- Holds a 60 mm square light-dot display upright on a small show robot.
- Datum: the seats' top face, midway between the two front screws.
- Foot: four M2.5 screws, 14.8 mm to each side, at 0 and 16 behind. On each side two 2 mm dowels, 5.5 and 10.5 behind, stand 1.5 out of the seats.
- Display: its carrier board leans back 10 degrees. The middle of the board's back lies 8 ahead and 29.2 up. It has four M2.5 holes, 24.5 to each side and 19 up and down the board.
- Three cable plugs sit on the board's back, within 12 to each side of its middle, and are fitted by hand.
- Beside the foot, on the robot's right, a plug stands 19.5 above the datum. It begins 22.7 from the middle and reaches from 1.7 ahead to 18.7 behind. Its flat lead, 3.3 wide, runs down between plug and foot, then forward below the level of the seats' top.
- Behind the foot, a radio receiver begins 21.1 behind the datum and stands 1.5 above it.
- A guest may push the display's top edge back with 20 N, 28 up the board from its middle. Nothing may stay bent.
- Indoors; 20 a year.

The push makes this a bending problem, so I take 2 mm aluminium 5052-H32, laser-cut and folded. It bends without cracking and needs no tooling.

- **Posts:** two posts, 12 mm wide, stand behind the board's holes and leave 36 mm between them for the plugs. At their lower holes they see 20 N x 47 mm / 12.3 mm³ = 77 MPa. Printed nylon of this section would break.
- **Fold:** both posts share one bend line, with a 2 mm inner radius, so one stroke of the brake sets the lean on both sides alike.
- **Foot:** it is 38 mm wide and has clearance holes for screws and dowels.
- **Weakest place:** the posts stand outboard of the foot, joined to it by a strip 6.2 mm wide, which twists. That gives 550 N mm / (0.27 x 6.2 x 2²) = 82 MPa in shear, against a yield of about 110. It holds, with little to spare.

The model, in FreeCAD:

```python
"""Display bracket. Its foot lies on z = 0; two posts lean back behind the carrier board.

Ahead is -y. The origin is 11 behind the brief's datum: the front screws are at y = -11.
"""

import math
import FreeCAD as App
import Part
from FreeCAD import Vector

SIDES = (1, -1)  # left, right
BELT_T = 2
SPROCKET_R = 17.5
AXLE_Z = SPROCKET_R + BELT_T
MOTOR_H = 10
MOTOR_GAP = 0.3
CELL_PITCH = 14.8
MOTOR_FLOOR = AXLE_Z - MOTOR_H / 2
TUB_TOP = MOTOR_FLOOR + MOTOR_H + MOTOR_GAP
STACK_FRONT, STACK_MIDDLE = ([(s * CELL_PITCH, y) for s in SIDES] for y in (-11, 5))
FOOT_SCREWS = STACK_FRONT + STACK_MIDDLE
SCREW_HOLE = 2.8  # clearance for M2.5
DECK_T, PLATE_T = 1.5, 3
DECK_TOP = TUB_TOP + DECK_T
PLATE_TOP = DECK_TOP + PLATE_T
BOARD_T = 1.6
STANDOFF_L = 12
DRIVER_GAP = 0.7
DRIVER_Z = PLATE_TOP + DRIVER_GAP
CONTROLLER_Z = DRIVER_Z + BOARD_T + STANDOFF_L
CONTROLLER_TOP = CONTROLLER_Z + BOARD_T
LOW_SOCKET_H = 3
LEAN = 10
FACE_Y, FACE_Z = -28, 79
MATRIX_W = 60
MATRIX_T = 6.5
MATRIX_RECESS = 2
CARRIER_BACK = MATRIX_T - MATRIX_RECESS + LOW_SOCKET_H + BOARD_T  # behind the face
CARRIER_HOLES = [(s * 24.5, v) for s in SIDES for v in (-19, 19)]
BRACKET_T, BRACKET_R, POST_W, POST_TOP = 2, 2, 12, 24
FOOT_W, FOOT_STEP, FOOT_REAR, BEND_RELIEF = 38, -13.2, 9.2, 0.5
SEAT_H = 3
DOWEL_HOLE = 2.2
DOWEL_PITCH = 5
SEAT_SPAN = STACK_MIDDLE[0][1] - STACK_FRONT[0][1]
SEATS = [(x, y + SEAT_SPAN / 2) for x, y in STACK_FRONT]
DOWELS = [(x, y + s * DOWEL_PITCH / 2) for x, y in SEATS for s in SIDES]
BRACKET_Z = CONTROLLER_TOP + SEAT_H
SIN_LEAN, COS_LEAN = math.sin(math.radians(LEAN)), math.cos(math.radians(LEAN))
BEND_Z = BRACKET_Z + BRACKET_T + BRACKET_R  # the bend's axis
BEND_Y = FACE_Y + (CARRIER_BACK + BRACKET_T + BRACKET_R + (BEND_Z - FACE_Z) * SIN_LEAN) / COS_LEAN
BEND_V = (BEND_Y - FACE_Y) * SIN_LEAN + (BEND_Z - FACE_Z) * COS_LEAN  # its height up the face
FACE = App.Placement(Vector(0, FACE_Y, FACE_Z), App.Rotation(Vector(1, 0, 0), 90 - LEAN))  # z points out of the face
CARRIER = FACE * App.Placement(Vector(0, 0, -CARRIER_BACK), App.Rotation())


def rear_corners(shape, y):
    """The upright edges at the two ends of the rear face at y."""
    return [e for e in shape.Edges if abs(e.CenterOfMass.y - y) < 1e-3 and abs(e.CenterOfMass.x) > 1]


side = -MATRIX_W / 2
centre = Vector(side, BEND_Y, BEND_Z - BRACKET_Z)
up, front = Vector(0, SIN_LEAN, COS_LEAN), Vector(0, -COS_LEAN, SIN_LEAN)
middle = (front + Vector(0, 0, -1)).normalize()  # halfway round the bend
inner, outer, post = BRACKET_R, BRACKET_R + BRACKET_T, up * (POST_TOP - BEND_V)
back_face = App.Placement(Vector(0, 0, -BRACKET_Z), App.Rotation()) * CARRIER

points = [
    centre + front * outer,
    centre + front * outer + post,
    centre + front * inner + post,
    centre + front * inner,
]
foot_points = [
    Vector(side, BEND_Y, BRACKET_T),
    Vector(side, FOOT_STEP, BRACKET_T),
    Vector(side, FOOT_STEP, 0),
    Vector(side, BEND_Y, 0),
]
edges = [Part.LineSegment(a, b).toShape() for a, b in zip(points, points[1:])]
edges.append(Part.Arc(points[-1], centre + middle * inner, foot_points[0]).toShape())
edges += [Part.LineSegment(a, b).toShape() for a, b in zip(foot_points, foot_points[1:])]
edges.append(Part.Arc(foot_points[-1], centre + middle * outer, points[0]).toShape())
bracket = Part.Face(Part.Wire(edges)).extrude(Vector(MATRIX_W, 0, 0))
bracket = bracket.makeFillet(2, rear_corners(bracket, FOOT_STEP))

foot_l = FOOT_REAR - BEND_Y - 2
foot = Part.makeBox(FOOT_W, foot_l, BRACKET_T, Vector(-FOOT_W / 2, FOOT_REAR - foot_l, 0))
foot = foot.makeFillet(2, rear_corners(foot, FOOT_REAR))
bracket = bracket.fuse(foot).removeSplitter()

gap = MATRIX_W - 2 * POST_W
cuts = [
    Part.makeBox(gap, MATRIX_W / 2, BRACKET_T, Vector(-gap / 2, BEND_Y + BEND_RELIEF - MATRIX_W / 2, 0)),
    Part.makeBox(gap, 2 * MATRIX_W, 2 * MATRIX_W, Vector(-gap / 2, -MATRIX_W, BRACKET_T)),
]
cuts += [Part.makeCylinder(SCREW_HOLE / 2, BRACKET_T, Vector(x, y, 0)) for x, y in FOOT_SCREWS]
cuts += [Part.makeCylinder(DOWEL_HOLE / 2, BRACKET_T, Vector(x, y, 0)) for x, y in DOWELS]
for x, v in CARRIER_HOLES:
    cuts.append(Part.makeCylinder(SCREW_HOLE / 2, BRACKET_T, back_face.multVec(Vector(x, v, 0)), front * -1))
for tool in cuts:
    bracket = bracket.cut(tool)

result = bracket.removeSplitter()
Part.show(result)
```
